Each of two vertical guide rails in a key cabinet is held at its last crossbar 1,001 mm up, runs on to 1,526 mm, and needs its top tied to the frame; 10 ties are made a year. Taking the centre of the top frame member's rear groove as datum, which accepts M5 nuts, the rail's 45 mm wide foot has two M5 holes 109 mm below it, 15 mm either side of the rail's centreline, and the rear faces of foot and member are flush. The tie sees up to 55 N fore and aft when the gantry pushes a load forward, and 36 N upward when the lift runs into a rubber stop bolted through one of the lower holes; a panel stands 20 mm behind.

Both faces are flush, so a flat plate does the job and no bend is needed. I cut it by laser from 3 mm mild steel and blacken it.

The plate is as wide as the rail's foot, 45 mm, and 127 mm long, which leaves 9 mm beyond each row of holes. There are four 5.5 mm holes: two, 30 mm apart, for nuts in the member's groove, and two, 109 mm lower, on the foot's own holes. One of these also takes the rubber stop's stud, so the stop needs no bracket.

If the foot gave no help, 55 N at the lower holes would bend the plate over 109 mm, up to the upper screws, where the holes leave 34 mm of width: 55 x 109 / (34 x 3.04² / 6) = 114 MPa. That is half of this steel's yield strength of 235 MPa. The plate takes 3 of the 20 mm behind it and leaves the rest for nuts.

CAD program (build123d, mm):

```python
"""Rail strap."""

from build123d import *

INCH = 25.4
UP = (0, 0, 1)
SIDES = (-1, 1)
CLEAR = {2.5: 2.9, 3: 3.4, 4: 4.5, 5: 5.5, 6: 6.6}
STRAP = 3.04  # steel sheet of all flat brackets
BAR = 20
PANEL = 6
LOWER_POST, UPPER_POST = 48 * INCH, 12 * INCH
SILL = PANEL + BAR
SEAM = SILL + LOWER_POST
HEIGHT = SEAM + UPPER_POST + BAR
RAIL_LONG, RAIL_SHORT = 600, 300
RAIL_JOINTS = [SILL + RAIL_LONG + k * RAIL_SHORT for k in range(3)]
RAIL_BASE = 45
RAIL_ROWS, RAIL_PITCH = 30, 150
BUFFER_Z = RAIL_JOINTS[-1] + 1.5 * RAIL_PITCH
RAIL_STRAP_EDGE = 9  # a strap ties each rail's top length to the top member


def both_sides(half):
    """An outline that is symmetric about its second axis, from one half."""
    return list(half) + [(-u, v) for u, v in reversed(half)]


def strip(width, start, end, corner=2):
    """The outline of a strip along y, with its corners cut off."""
    return both_sides([(width / 2 - corner, start), (width / 2, start + corner), (width / 2, end - corner), (width / 2 - corner, end)])


def make_flat(outline, holes):
    """A bracket of flat steel sheet."""
    with BuildPart() as flat:
        with BuildSketch():
            Polygon(*outline, align=None)
            for spot, d in holes:
                with Locations(spot):
                    Circle(d / 2, mode=Mode.SUBTRACT)
        extrude(amount=STRAP, dir=UP)
    return flat.part


RAIL_STRAP_SPAN = HEIGHT - BAR / 2 - BUFFER_Z
RAIL_STRAP_FLAT = dict(outline=strip(RAIL_BASE, -RAIL_STRAP_SPAN - RAIL_STRAP_EDGE, RAIL_STRAP_EDGE),
                       holes=[((s * RAIL_ROWS / 2, y), CLEAR[5]) for s in SIDES for y in (0, -RAIL_STRAP_SPAN)])

result = make_flat(**RAIL_STRAP_FLAT)
```
